We need 200 covers a year for a small electronics module worn at the root of the thumb; each closes a matching base for good, on a flat joint plane, against sweat. Measured back from the sensor boot's root on the module's axis, which lies in that plane, the cover must clamp a soft waist 6.5 x 3 mm from 1 to 3.6 mm and clear the boot's wedge ahead of it, 9.5 x 4 mm at 1 mm and 10.6 x 4.8 mm at 0.5 mm, a 9 x 5.4 mm flange to 5 mm, a 3 mm lamp at 17.5 mm that looks out to the left (seen from outside the cover, with the boot ahead), and a square cable ring, 4.4 mm across and 3 mm long, from 26.8 mm forward, on a 3 mm cable. The base's two lips rise 1.2 mm into the cover with outer faces 11.2 mm apart; the cable can pull with 7 N, and the cover may be 30 mm long, 16 mm wide and 6 mm high.

At 200 a year, powder-printed PA12 gives all the seats in one piece without a tool. The cap is printed with its outer face down.

It is 28 x 14 mm and 5 mm high, with 3.5 mm rounded outer edges for the skin and clothing it rubs on. The walls are 1.1 mm, thinning to about 0.85 mm at the long rounded corners. The room inside is 11.8 mm wide, which leaves 0.3 mm beside each of the base's lips; epoxy closes the joint.

Cap and base leave the boot's waist only 2.4 mm, so they squeeze it by a fifth and seal on it. The ring's seat is 4.7 mm square, close enough that the ring cannot turn. The cable's hole leaves 0.15 mm open round the jacket, so epoxy must also bed the ring in its seat, to shut that way to sweat. At 7 N the ring bears on 4.4² - π x 3.3²/4, less 0.2 for its rounded corners, = 10.6 mm² of both shells, or 0.66 N/mm².

The cable's hole flares at the rear, so the jacket bends over no sharp edge. The lamp's half hole is 3.3 mm across, with room for the epoxy that beds it.

CAD program (CadQuery, mm):

```python
"""Thumb cap."""

import cadquery as cq

PLAY = 0.3  # the room that sintered nylon needs beside anything hard
CABLE_D = 3
CABLE_FLARE = 0.6
ANCHOR_FLATS = 4.4
ANCHOR_LONG = 3
ANCHOR_SEAT = (ANCHOR_LONG + PLAY, ANCHOR_FLATS + PLAY, ANCHOR_FLATS + PLAY)
BOOT, BEVEL = [(-1, 9.5, 4), (1.5, 15, 8), (12, 12, 3.2), (25, 12, 2.8)], 0.6  # x, width, height
BOOT_NECK, BOOT_BACK, BOOT_FLANGE = -3.6, -5, (9, 5.4)  # a waist through the wall and a flange behind it
WAIST_SEAT = (6.5, 2.4)  # the shells squeeze the waist by a fifth
MODULE_SPAN, MODULE_WIDE, MODULE_THICK, MODULE_EDGE = (-28.5, -0.5), 14, 10, 3.5
MODULE_WALL, MODULE_ROOM, MODULE_ROOM_R, MODULE_ANCHOR_X = 1.1, (-22.7, BOOT_NECK), 1.8, -26.8
EMITTER_X = -17.5
EMITTER_D = 3


def oblong(wide, high, bevel, x):
    """A section across x: a rectangle with its corners bevelled."""
    quarter = [(wide / 2, high / 2 - bevel), (wide / 2 - bevel, high / 2)]
    half = quarter + [(-y, z) for y, z in quarter[::-1]]
    points = half + [(-y, -z) for y, z in half]
    return cq.Wire.makePolygon([cq.Vector(x, y, z) for y, z in points], close=True)


def boot_body(waist):
    """The boot's outside: flange, waist, faceted wedge and tongue."""
    wedge = cq.Solid.makeLoft([oblong(wide, high, BEVEL, x) for x, wide, high in BOOT], True)
    neck = cq.Solid.extrudeLinear(
        oblong(*waist, BEVEL, BOOT_NECK), [], cq.Vector(BOOT[0][0] - BOOT_NECK, 0, 0)
    )
    flange = cq.Solid.extrudeLinear(
        oblong(*BOOT_FLANGE, BEVEL, BOOT_BACK), [], cq.Vector(BOOT_NECK - BOOT_BACK, 0, 0)
    )
    return cq.Workplane(obj=wedge).union(cq.Workplane(obj=neck)).union(cq.Workplane(obj=flange))


def cable_mouth(x, y, z):
    """A flare where the cable leaves a wall, so that it bends over no sharp edge."""
    radius = (CABLE_D + PLAY) / 2
    return cq.Workplane(
        obj=cq.Solid.makeCone(
            radius + CABLE_FLARE, radius, CABLE_FLARE, cq.Vector(x, y, z), cq.Vector(1, 0, 0)
        )
    )


def module_body():
    back, front = MODULE_SPAN
    return (
        cq.Workplane("XY", origin=(back, 0, 0))
        .box(front - back, MODULE_WIDE, MODULE_THICK, centered=(False, True, True))
        .edges()
        .fillet(MODULE_EDGE)
    )


inside = MODULE_WIDE - 2 * MODULE_WALL

back, (room_back, room_front) = MODULE_SPAN[0], MODULE_ROOM

upper_half = cq.Workplane("XY").box(100, 100, 100, centered=(True, True, False))
room = (
    cq.Workplane("YZ", origin=(room_back, 0, 0))
    .rect(inside, MODULE_THICK - 2 * MODULE_WALL)
    .extrude(room_front - room_back)
    .edges("|X")
    .fillet(MODULE_ROOM_R)
)
cable = (
    cq.Workplane("YZ", origin=(back, 0, 0))
    .circle((CABLE_D + PLAY) / 2)
    .extrude(room_back - back)
)
anchor = cq.Workplane("XY", origin=(MODULE_ANCHOR_X, 0, 0)).box(
    *ANCHOR_SEAT, centered=(False, True, True)
)
emitter = (
    cq.Workplane("XZ", origin=(EMITTER_X, 0, 0))
    .circle((EMITTER_D + PLAY) / 2)
    .extrude(-MODULE_WIDE)
)

result = (
    module_body()
    .intersect(upper_half)
    .cut(room)
    .cut(cable)
    .cut(anchor)
    .cut(emitter)
    .cut(boot_body(WAIST_SEAT))
    .cut(cable_mouth(back, 0, 0))
)
```
